Datum: centre of the elbow axis; x forward, y along the axis, z up.
- Lower half of the ball at a prosthetic elbow. It hides the lock and guides the strap that lifts the forearm.
- Strap: 12 × 0.6 mm, its inner face at radius 31 from the axis, from the front round the underside. It pulls 770 N in a lift, and 1.8 kN for a moment when the arm drops onto its stop.
- The strap leaves the shell over a roller on the forearm, 9 mm across and 13 mm long. Its centre turns 37.2 mm from the axis, from 10° below the front with the arm bent, round the underside, to 140° with the arm on its stop. There the strap leaves the shell at 126°.
- Above: a metal core with a flat underside at z -3.3, 61 mm across, slotted 12.4 mm wide at the back, and an upper shell 65.6 mm across at the seam. The core is hollow between x -20.5 and 25.5. Beyond x ±13 it has legs down to z -14: outside y ±20.2 at the back, outside y -17.2 and 10 at the front.
- Inside: lock housings to x ±13, y ±25, z -14, with jaws down to z -19 within y ±22, from x -3 to 10.5 on the +y side and from x -10.5 to 3 on the -y side. In front of the housings the lock's motor and cam reach 25 mm from the axis.
- M2.5 threads open downward at z -14, at (-7.5, 22.3) and (7.5, -22.3).
- Each side: a turning boss 17 mm across, and beyond y ±34.7 a turning arm. From y -27 to -29.5 a sensor ring 22.5 mm across turns too.
- Visible; touches clothing. 150 a year.

The shell must look like a thin ball and yet carry a strap. Printed PA12 allows both in one piece without a mould: a sphere of 33 mm radius with a 2 mm wall, and inside it an arch 18 mm wide and 5 mm thick.

The strap runs in a 13 mm groove whose floor is the arch's outside, at radius 31. At 1.8 kN it presses with 1,800 / (31 × 12) = 4.8 MPa. The arch carries that pull as compression, 1,800 / (18 × 5) = 20 MPa, and its ends stand against the core's underside, at the back on either side of the slot. The arch alone would touch only about 20 mm² there, and that is too little. On the stop the strap's two runs press the shell up with 1,800 × (1 + sin 36°) = 2.9 kN, half of it at the back: 1,430 / 20 = 72 MPa, where printed PA12 bears about 50. They also push it back with 1,800 × cos 36° = 1.5 kN; friction holds about half, and the rest would fall on the two M2.5 screws.

So the shell has a foot on either side of the slot, from y 7 to 17 and from x -15.5 back to the shell's wall, 10 mm deep. The two stand under the core with 145 mm², at 10 MPa. Ahead of x -20.4 they rise 4 mm into the core's hollow, 0.1 mm from its back wall, which is less than the screws' play of 0.15. Even without friction they press on that wall with only 1,460 / (2 × 10 × 4) = 18 MPa. That push lies 7 mm above the middle of each foot and strains it with 730 × 7 / 167 + 730 / 100 = 38 MPa. Then the screws only keep the shell on. The shock on the stop is still to be tested.

Two posts 8 mm across reach up to the threads at z -14, with the screw heads sunk from below. A ring of 27 mm outside and 24 mm inside surrounds each turning boss and ends at y ±34.2, half a millimetre short of the arm.

The part in CadQuery (millimetres):

```python
"""Lower shell. The strap's track is a thick arch inside it, whose ends stand against the core. Two feet beside its back end stand under the core, and keep the shell from sliding back.
It is screwed to the lock's housings."""

import cadquery as cq

BALL_R = 33
BALL_SEAM = -3.5
BALL_WALL = 2
BOSS_D, BOSS_FACE, TRACK_R, TRACK_HALF, TRACK_THICK = 27, 34.2, 31, 9, 5
CORE_FOOT = -14
SHELL_SCREW = (-7.5, 22.3)
STRAP_WIDTH = 12
FOOT_X, FOOT_Y, FOOT_Z = (-20.4, -15.5), (7, 17), (-13.3, 0.7)  # the feet run back to the wall; between these x they rise into the core's hollow, 0.1 from its back wall

SHELL_SCREWS = [(s * SHELL_SCREW[0], s * SHELL_SCREW[1]) for s in (1, -1)]


def feet(x, z):
    """Two blocks, one on each side of the strap's track, between two values of x and of z."""
    return (
        cq.Workplane("XY", origin=((x[0] + x[1]) / 2, 0, z[0]))
        .rarray(1, FOOT_Y[0] + FOOT_Y[1], 1, 2)
        .rect(x[1] - x[0], FOOT_Y[1] - FOOT_Y[0])
        .extrude(z[1] - z[0])
    )


def screw_rods(d, z):
    """A rod at each screw, from z down."""
    return cq.Workplane("XY", origin=(0, 0, z)).pushPoints(SHELL_SCREWS).circle(d / 2).extrude(-20)


def strap_track(radius, half):
    """A sector of a ring about the elbow axis, from the front of the ball round its underside."""
    ring = cq.Workplane("XZ").circle(radius).circle(TRACK_R).extrude(half, both=True)
    sector = (
        cq.Workplane("XZ")
        .polyline([(0, 0), (40, 0), (40, -40), (-40, -40), (-40, -21)])
        .close()
        .extrude(half, both=True)
    )
    return ring.intersect(sector)


hollow = (
    cq.Workplane("XY")
    .sphere(BALL_R - BALL_WALL)
    .cut(cq.Workplane("XY").box(70, 2 * TRACK_HALF, 70))
    .union(cq.Workplane("XZ").circle(TRACK_R - TRACK_THICK).extrude(TRACK_HALF, both=True))
    .cut(feet((-35, FOOT_X[1]), FOOT_Z))  # the feet under the core
    .cut(screw_rods(8, CORE_FOOT))
)

shell = (
    cq.Workplane("XY")
    .sphere(BALL_R)
    .cut(hollow)
    .cut(strap_track(BALL_R + 1, STRAP_WIDTH / 2 + 0.5))
)
for s in (-1, 1):
    boss = cq.Workplane("XZ", origin=(0, s * 29, 0)).circle(BOSS_D / 2).extrude(-s * (BOSS_FACE - 29))
    bore = cq.Workplane("XZ", origin=(0, s * 27, 0)).circle((BOSS_D - 3) / 2).extrude(-s * 10)
    shell = shell.union(boss).cut(bore)

seam = BALL_SEAM + 0.2
shell = (
    shell.cut(cq.Workplane("XY", origin=(0, 0, seam)).rect(70, 70).extrude(35 - seam))
    .union(feet(FOOT_X, (seam, FOOT_Z[1])))  # the feet's stops, in the core's hollow
    .cut(screw_rods(2.8, CORE_FOOT))
    .cut(screw_rods(5, CORE_FOOT - 3))
)

result = shell
```
